Four of these lie crosswise under the 1,140 mm deep deck of a 130 kg bench-top training station, 80 a year, and each carries a quarter of its weight plus 60 N m from a control wall at the rear. Measured from the rear end, nine deck planks have their middles at 120, 240 and so on to 1,080 mm, each with a 7 mm floor threaded M5, and two machine feet with M8 studs stand at 23 and 1,063 mm. The wall's sill lies on top over the first 60 mm; its M5 screws come down 15 mm to either side of the bearer's middle, two at 45 mm in every bearer and one or two more at 15 mm in the two end ones, and reach 9 mm below the sill.

The bearer has to take three sets of screws from two sides, so I use stock 60 x 30 T-slot profile in 6063-T6, laid flat and sawn to 1,140 mm. It then has two slots above and two below, 15 mm either side of the middle.

One lower slot is left whole for the feet, which can go anywhere along it. The other has nine holes for the planks' screws. Each is counterbored 9 mm wide down to the slot's floor, 9 mm deep, so an M5 cap head lies 4 mm inside the underside. An M5 x 30 screw then grips 21 mm and leaves 9 mm for the plank's 7 mm floor.

The sill's screws hold in nuts in the upper slots. Their tips come down 9 mm, exactly to the slot's floor, where they would jam before they clamp. Four 5.5 mm holes at the rear end, the same in every bearer, therefore go 1 mm deeper.

The model, in FreeCAD:

```python
"""Bearer, drawn along z from its rear end; its top faces +Y."""

import math
import FreeCAD as App
import Part
from FreeCAD import Vector

PY, NY, UP = Vector(0, 1, 0), Vector(0, -1, 0), Vector(0, 0, 1)
SIDES = (-1, 1)
# T-slot profile, slot 8
CELL = 30
SLOT = 8.2
LIP = 2.2
CAVITY = 16.5
DEPTH = 9
WEB = 2.4
BORE = 6.8
CORNER = 2
CLEAR = {3: 3.4, 4: 4.5, 5: 5.5, 6: 6.6, 8: 8.5}
COUNTERBORE = {5: 9, 6: 10.5, 8: 13.5}
PLANKS = 9
PLANK_W = 120
DECK_X0 = -633
SILL_X = DECK_X0 - CELL
DECK_W = PLANKS * PLANK_W + 2 * CELL
PLANK_XS = [DECK_X0 + PLANK_W * (k + 0.5) for k in range(PLANKS)]
SILL_SLOT_XS = [SILL_X + s * CELL / 2 for s in SIDES]
WALL_X = SILL_X - CELL / 2
WALL_BACK = WALL_X - CELL / 2
CORES = (-CELL / 2, CELL / 2)


def cross_bolt(at, along, screw):
    """A counterbored hole across a profile; the head seats on the last core that the screw passes."""
    head = Part.makeCylinder(COUNTERBORE[screw] / 2, DEPTH, at, along)
    return head.fuse(Part.makeCylinder(CLEAR[screw] / 2, CELL, at, along))


def pointed(at, along, d, depth):
    """A blind hole with a drill point."""
    tip = Part.makeCone(d / 2, 0, 0.3 * d, at + along * depth, along)
    return Part.makeCylinder(d / 2, depth, at, along).fuse(tip)


def mirrored(half):
    """A closed outline from its right half."""
    return [*half, *[(-u, v) for u, v in reversed(half) if u]]


def prism(points, length):
    corners = [Vector(u, v, 0) for u, v in points]
    return Part.Face(Part.makePolygon(corners + corners[:1])).extrude(UP * length)


def slotted(length):
    """A T-slot profile of two cells."""
    half, web = CELL / 2, WEB / math.sqrt(2)
    core = half - DEPTH
    slot = prism(mirrored([(core - web, core), (CAVITY / 2, CAVITY / 2 + web), (CAVITY / 2, half - LIP), (SLOT / 2, half - LIP), (SLOT / 2, half)]), length)
    quarter = [(DEPTH, core - web), (half - CAVITY / 2 - web, CAVITY / 2), (half - CAVITY / 2 - web, half - LIP)]
    void = prism(mirrored([*[(u, -v) for u, v in reversed(quarter)], *quarter]), length)

    bar = Part.makeBox(2 * CELL, CELL, length, Vector(-CELL, -half, 0))
    bar = bar.makeFillet(CORNER, [e for e in bar.Edges if abs(e.CenterOfMass.z - length / 2) < 0.01])
    hollows = [void]
    for side in SIDES:
        centre = Vector(side * half, 0, 0)
        hollows.append(Part.makeCylinder(BORE / 2, length, centre))
        for angle in (0, 180, -90 * side):
            hollows.append(slot.rotated(Vector(0, 0, 0), UP, angle).translated(centre))
    return bar.cut(hollows)


bearer_holes = [cross_bolt(Vector(CORES[1], -CELL / 2, x - WALL_BACK), PY, 5) for x in PLANK_XS]
# room for the tips of the sill's screws
bearer_holes += [pointed(Vector(c, CELL / 2, x - WALL_BACK), NY, CLEAR[5], DEPTH + 1) for x in SILL_SLOT_XS for c in CORES]

bearer = slotted(DECK_W).cut(bearer_holes).removeSplitter()

result = bearer
Part.show(result)
```
